4,500 a year are needed of a housing that joins a crank pin's ball bearing to the orbiting plate of a flask shaker.

- The bearing is a 6001: 12 mm bore, 28 mm outside, 8 mm wide. Its top lies flush with the plate's underside, which is the datum.
- The plate has a 23 mm opening over the bearing, and three 5 mm holes at 19 mm radius around it.
- The bearing must not drop out downward when the plate is lifted.
- Below the bearing, the crank pin has a 16 mm shoulder that turns inside the housing.
- A counterweight sweeps past 11 mm below the datum.
- Load: up to 288 N sideways, if one pin takes everything at 500 rpm. The housing doesn't rotate, so this force runs round the outer ring with every turn.
- It runs day and night for five years, in a dry space under the spill tray.

The force travels round the outer ring, so a loose ring would creep in its seat and wear it. The seat is therefore bored to 27.99 mm for a 28 mm ring, with a 0.5 mm lead-in for pressing.

I turn the housing from 11SMnPb30 bar, which cuts fast with short chips, and zinc-plate it. The seat is plugged during plating: 5 to 8 µm of zinc on its wall would take 10 to 16 µm off the bore, and at least double the 10 µm by which it grips the ring. It can stay bare, as the ring covers it and the space is dry. Seat and top face are cut in one chucking, so that the bearing sits square to the plate.

- **Height:** 10 mm, of which the seat takes 8 mm. That leaves 1 mm above the counterweight.
- **Lip:** the last 2 mm narrow to a 24 mm bore. This holds the outer ring from below by 2 mm all round, and clears the turning 16 mm shoulder by 4 mm.
- **Outside:** 48 mm leaves 3 mm of steel on both sides of the three M4 threads, between the seat and the rim, or 2.5 mm at the lead-in. They run right through, so they can be tapped without a blind end.

The model, in build123d:

```python
"""Bearing housing. The lip's underside is at z = 0; the top, at z = 10, lies against the plate's underside."""

from math import cos, radians, sin
from build123d import *

UNDER = (Align.CENTER, Align.CENTER, Align.MAX)
RACE = 28
RACE_WIDE = 8
LIP = 24
RACE_SEAT = RACE - 0.01
LEAD_IN = 0.5
HOUSING = 48
HOUSING_HIGH = 10
HOUSING_HOLES = 19


def ring_of(centre, r, n=3, start=0):
    return [(centre[0] + r * cos(radians(start + 360 * k / n)), centre[1] + r * sin(radians(start + 360 * k / n))) for k in range(n)]


def holes(places, d, depth=12, sink=None, point=False):
    """Holes from each place inward, countersunk if sink is given."""
    with BuildPart(mode=Mode.PRIVATE) as drill:
        Cylinder(d / 2, depth, align=UNDER)
        if sink:
            Cone(0, sink / 2, sink / 2, align=UNDER)
        if point:
            with Locations((0, 0, -depth)):
                Cone(0, d / 2, 0.3 * d, align=UNDER)
    add([place * drill.part for place in places], mode=Mode.SUBTRACT)


def turned(*steps, bore=0):
    """A round piece about z from its (diameter, z) corners."""
    with BuildPart() as piece:
        with BuildSketch(Plane.XZ):
            Polygon((bore / 2, steps[0][1]), *((d / 2, z) for d, z in steps), (bore / 2, steps[-1][1]), align=None)
        revolve(axis=Axis.Z)
    return piece.part


def make_ring(outer, inner, high):
    return turned((outer, 0), (outer, high), bore=inner)


with BuildPart() as housing:
    add(make_ring(HOUSING, LIP, HOUSING_HIGH))
    holes([Pos(0, 0, HOUSING_HIGH)], RACE_SEAT, RACE_WIDE, RACE_SEAT + 2 * LEAD_IN)
    holes([Pos(*p, HOUSING_HIGH) for p in ring_of((0, 0), HOUSING_HOLES, 3, 90)], 4)

result = housing.part
```
